- Middle gear of a four-stage reduction. It idles on a steel axle of 2.94 mm diameter.
- Datum: the axle's front shoulder, distances rearward in mm. A bush flange closes the space at 6.0. Float: 0.1 each way.
- Driven by a 10-tooth pinion, module 0.3, shift +0.35, from 2.3 to 5.1; centre distance 9.02; ratio 5:1 down.
- Drives a 31-tooth wheel, module 0.4, shift −0.45, from 0.35 to 2.35; centre distance 8.97; ratio 31:14 down. All teeth 20°.
- Keep clear of: a shaft surface 7.99 from the axis; a wheel's edge 2.84 from the axis, from 5.1 rearward; the case wall, 7.9 from the axis.
- Loads at a stall: 2.8 N from the driving pinion, 6.7 N onto the driven wheel.
- Up to 720 rpm, greased, dry rooms.
- 60,000 a year.

The ratios and centres fix the teeth: 50 at module 0.3 and 14 at module 0.4, side by side on one axis. Injection moulding makes both rows and the bore in one core, so they run true to each other.

The small row carries the heavier load, 6.7 N over 2 mm of face. Glass-filled PA6 gives it more strength than an unfilled plastic, and its +0.45 shift thickens the roots. Between root and bore there is still 0.9 mm of material.

The large wheel is 1.7 mm thick and ends 0.5 mm before the neighbouring wheel. Its 7.7 mm tip radius passes the nearby shaft with 0.3 mm to spare. Behind it only a slim hub, 4.7 mm across, goes on past that neighbour's edge. The hub makes the gear 5.8 mm long on its 3.0 mm bore, which limits tilt.

The gate sits in a notch 0.5 mm deep in the hub's end, so its stub can't rub on the thrust face.

CAD program (CadQuery, mm):

```python
"""Second gear.

z runs rearward from the gear's front face, which lies 0.1 behind the axle's front shoulder; the places below are measured from that shoulder.
"""

import math
import cadquery as cq

LEAD_IN = 0.3
STAGE_2 = (0.3, 10, 50, 0.35)
STAGE_3 = (0.4, 14, 31, 0.45)
PRESSURE_ANGLE = 20
PINION_ADDENDUM, ROOT_FILLET = 0.9, 0.3  # modules; the short addendum keeps a land on the shifted teeth
MOULDED_PINION = (1.35, 0.03)
MOULDED_WHEEL = (1.35, 0.06)
SPINDLE_SHOULDER = 5.9
SECOND_AT, SECOND_WHEEL_AT, SECOND_WHEEL_T = 0.1, 2.9, 1.7
AXLE_D = 3
SECOND_HUB_D = 4.7
GATE_WELL_W, GATE_WELL_DEPTH = 1.6, 0.5  # a notch in the hub's end keeps the gate's vestige below that face


def polar(radius, degrees):
    return radius * math.cos(math.radians(degrees)), radius * math.sin(math.radians(degrees))


def bore(diameter, depth, lead_in=LEAD_IN):
    """A hole from z = 0 toward +z, with a chamfer at its mouth."""
    radius = diameter / 2
    return (
        cq.Workplane("XZ")
        .polyline([(0, 0), (radius + lead_in, 0), (radius, lead_in), (radius, depth), (0, depth)])
        .close()
        .revolve(360, (0, 0), (0, 1))
    )


def pinion_tip(stage):
    module, pinion, _, shift = stage
    return module * (pinion / 2 + PINION_ADDENDUM + shift)


def wheel_tip(stage):
    module, _, wheel, shift = stage
    return module * (wheel / 2 + 1 - shift)


def gear_body(thickness, module, teeth, shift, tip, dedendum, backlash):
    """A blank less its gaps, which have involute flanks and rounded roots."""
    pressure = math.radians(PRESSURE_ANGLE)
    base = module * teeth / 2 * math.cos(pressure)
    root, blend = module * (teeth / 2 - dedendum + shift), module * ROOT_FILLET

    def half_gap(radius):
        roll = math.acos(min(base / radius, 1))
        half = (math.pi / 2 - 2 * shift * math.tan(pressure) + backlash / module) / teeth
        return math.degrees(half - math.tan(pressure) + pressure + math.tan(roll) - roll)

    def flank(radius, side):
        return polar(radius, side * half_gap(radius))

    knee, end = root + blend, tip + module / 20
    start = base if base > knee + blend / 4 else knee
    floor = half_gap(knee) - math.degrees(blend / root)
    radii = [start + (end - start) * (k / 4) ** 1.5 for k in range(5)]

    gap = cq.Workplane("XY").moveTo(*flank(end, -1))
    gap = gap.spline([flank(r, -1) for r in radii[-2::-1]], includeCurrent=True)
    if start > knee:
        gap = gap.lineTo(*flank(knee, -1))
    gap = (
        gap.radiusArc(polar(root, -floor), blend)
        .threePointArc((root, 0), polar(root, floor))
        .radiusArc(flank(knee, 1), blend)
    )
    if start > knee:
        gap = gap.lineTo(*flank(start, 1))
    gap = (
        gap.spline([flank(r, 1) for r in radii[1:]], includeCurrent=True)
        .lineTo(end + module / 2, 0)
        .close()
        .extrude(thickness)
    )

    # a tooth, not a gap, lies on +x
    return (
        cq.Workplane("XY")
        .circle(tip)
        .extrude(thickness)
        .polarArray(0, 0, 360, teeth)
        .eachpoint(gap.val(), combine="cut")
        .rotate((0, 0, 0), (0, 0, 1), 180 / teeth)
    )


def pinion_body(stage, form, thickness):
    return gear_body(thickness, stage[0], stage[1], stage[3], pinion_tip(stage), *form)


def wheel_body(stage, form, thickness):
    return gear_body(thickness, stage[0], stage[2], -stage[3], wheel_tip(stage), *form)


length = SPINDLE_SHOULDER - SECOND_AT
wheel_z = SECOND_WHEEL_AT - SECOND_AT

hub = cq.Workplane("XY").circle(SECOND_HUB_D / 2).extrude(length)
gate_well = cq.Workplane("XY", origin=(SECOND_HUB_D / 2, 0, length - GATE_WELL_DEPTH)).box(
    SECOND_HUB_D, GATE_WELL_W, GATE_WELL_DEPTH, centered=(True, True, False)
)

result = (
    pinion_body(STAGE_3, MOULDED_PINION, wheel_z)
    .union(wheel_body(STAGE_2, MOULDED_WHEEL, SECOND_WHEEL_T).translate((0, 0, wheel_z)))
    .union(hub)
    .cut(bore(AXLE_D, length))
    .cut(gate_well)
)
```
